A trailer's support leg swings on this boss. Measure from the face where the leg's carrier meets the mounting plate, on the pivot axis.

Towards the drawbar lies the plate, 8 mm thick with a 45 mm hole. It must turn freely on the boss, greased, with about 0.5 mm of end play. Behind it a retaining disc is clamped to the boss's end by three countersunk M8 x 20 bolts on a 13 mm radius; the disc is 8 mm thick.

Towards the leg lies the carrier's web, 7 mm thick with a 40 mm hole. The boss must be fixed in it for good. The leg's tube begins 24 mm beyond the web.

The boss carries 3.9 kN across its axis and a tipping moment of 494 N m. Quantity: 20,000 a year, used outdoors.

Two diameters do the work. The large one, 44.7 mm, runs in the plate's hole with 0.3 mm of play and is 8.5 mm long. The disc therefore clamps against the boss, not the plate, and the 0.5 mm of end play doesn't depend on how hard the bolts are tightened.

The small one, 39.8 mm, goes through the web and stands 6 mm proud, which gives a 6 mm fillet weld its second leg. If that ring weld took the whole 494 N m alone, its 4.2 mm throat would see about 95 MPa. The shoulder between the diameters sets the boss's depth in the web.

It is turned from S355 bar, which welds well. The three holes go right through, so the tap has a free run, and they leave 2.9 mm of wall in the spigot. I drill and tap them after welding, so the heat can't spoil the threads. Both ends have 0.5 mm chamfers.

The part in CadQuery (millimetres):

```python
"""Pivot boss."""

import cadquery as cq

CHAMFER = 1
PLATE_T = 8
PIVOT_D = 44.7
PIVOT_FLOAT = 0.5
PIVOT_SPIGOT = 39.8
PIVOT_SPIGOT_L = 13
PIVOT_BOLTS = 3
PIVOT_CIRCLE = 13
PIVOT_BOLT_D = 8
PIVOT_L = PLATE_T + PIVOT_FLOAT

boss = (
    cq.Workplane("XY")
    .circle(PIVOT_D / 2)
    .extrude(-PIVOT_L)
    .faces(">Z")
    .workplane()
    .circle(PIVOT_SPIGOT / 2)
    .extrude(PIVOT_SPIGOT_L)
    .faces("<Z or >Z")
    .edges()
    .chamfer(CHAMFER / 2)
    .faces(">Z")
    .workplane()
    .polarArray(PIVOT_CIRCLE, 90, 360, PIVOT_BOLTS)
    .hole(PIVOT_BOLT_D)
)

result = boss
```
